What keeps grease in and water out of this bearing is a flexible seal on a steel core, still to be designed. Distances are from the plane of the ball centres.

- Core: 0.46 mm steel ring, 38.4 mm bore, 44.4 mm outside. Its rim's back is at 6.2 mm; inside about 40 mm diameter it is dished 0.6 mm toward the balls.
- Fixed ring: groove 46.2 mm in diameter, from 6.2 to 7.5 mm, entered through a 45.4 mm opening.
- Turning ring: ground track, 34.1 mm in diameter, ending at 6.8 mm.
- A dirt disc turns outside, its rim at 7.9 mm and its collar, about 34.5 mm in diameter, reaching in to 7.0 mm; the cage reaches 4.9 mm inside.
- Up to 2,500 rpm, -15 to 90 °C, lithium grease.
- Spent grease must escape outward when fresh grease is pumped in.
- 400,000 a year.

Nitrile stands the grease, the temperature and the 4.5 m/s at the track. It is compression moulded straight onto the core, whose dished back stays bare to centre it in the mould.

The rim is moulded 46.5 mm in diameter, so the 46.2 mm groove squeezes its 1.05 mm of rubber by 0.15 mm, or 14%. It snaps in and seals without glue. The outer face ends at 7.5 mm, 0.4 mm from the turning disc.

The lip's bore is 33.7 mm, and the track stretches it by 0.4 mm. It touches with a 0.25 mm flat, moulded at about 6 mm, on the track. A groove at 36.8 mm diameter thins the rubber to a neck of 0.5 mm, so the lip bends there, presses lightly (about 4 N, an estimate to be tested) and swings outward to let spent grease go. The inner side stays 0.4 mm clear of the cage. The lip's front is moulded at 6.25 mm, 0.75 mm short of the disc's collar. Opening it by 0.2 mm a side, the track turns it about 17° at the neck, reckoned as a stiff lip on a hinge, and brings its front to about 6.7 mm, which leaves 0.3 mm. Where it swings on past the collar's edge it is at about 6.8 mm, still 0.2 mm clear.

The part in CadQuery (millimetres):

```python
"""Seal lip."""

import math

import cadquery as cq

TRACK_D = 34.1
RECESS_Z = 6.2
SNAP_W = 1.3
SHEET, BEND = 0.46, 0.5  # strip, and a bend radius: the carrier's is 1.5 times that, at the middle of its strip
CARRIER_BORE, CARRIER_D = 38.4, 44.4
KNEE_D, DISH = 40.8, 0.6  # the carrier is dished toward the balls
BEAD_D, BEAD_ROUND = 46.5, 0.5  # the rubber rim, as moulded: its groove squeezes it
LIP_HEEL, LIP_Z, LIP_TIP = 5.3, 6.25, 0.25  # back and front of the lip, and the flat at its tip
NECK_D, NECK_Z, NECK_ROUND = 36.8, 5.7, 0.2  # the groove that it bends at
LIP_STRETCH = 0.4  # the track opens it so much, and it presses back with about 4 N
KNEE_X = KNEE_D / 2
LIP_R = (TRACK_D - LIP_STRETCH) / 2

bore, neck, face, edge = CARRIER_BORE / 2, NECK_D / 2, RECESS_Z + SNAP_W, LIP_Z - LIP_TIP

# the front of the carrier, which the rubber lies on
front = RECESS_Z + SHEET
mitre = SHEET / 2 * math.tan(math.radians(22.5))
dish_corner = (KNEE_X - DISH - mitre, front - DISH)
knee_corner = (KNEE_X - mitre, front)

# a bead round the carrier's rim, a facing, a thin neck, and the lip, which swings outward
points = [
    (bore, front - DISH),
    dish_corner,
    knee_corner,
    (CARRIER_D / 2, front),
    (CARRIER_D / 2, RECESS_Z),
    (BEAD_D / 2, RECESS_Z),
    (BEAD_D / 2, face),
    (KNEE_X - DISH, face),
    (neck, NECK_Z),
    (neck + NECK_Z - LIP_Z, LIP_Z),
    (LIP_R, LIP_Z),
    (LIP_R, edge),
    (LIP_R + edge - LIP_HEEL, LIP_HEEL),
    (bore, LIP_HEEL),
]
section = (
    cq.Sketch()
    .polygon(points + points[:1])
    .vertices(">X")
    .fillet(BEAD_ROUND)
    .reset()
    .vertices(cq.selectors.NearestToPointSelector((neck, NECK_Z, 0)))
    .fillet(NECK_ROUND)
    .reset()
    .vertices(cq.selectors.NearestToPointSelector((*dish_corner, 0)))
    .fillet(1.5 * BEND - SHEET / 2)
    .reset()
    .vertices(cq.selectors.NearestToPointSelector((*knee_corner, 0)))
    .fillet(1.5 * BEND + SHEET / 2)
    .reset()
)

result = cq.Workplane("XZ").placeSketch(section).revolve(360, (0, 0, 0), (0, 1, 0))
```
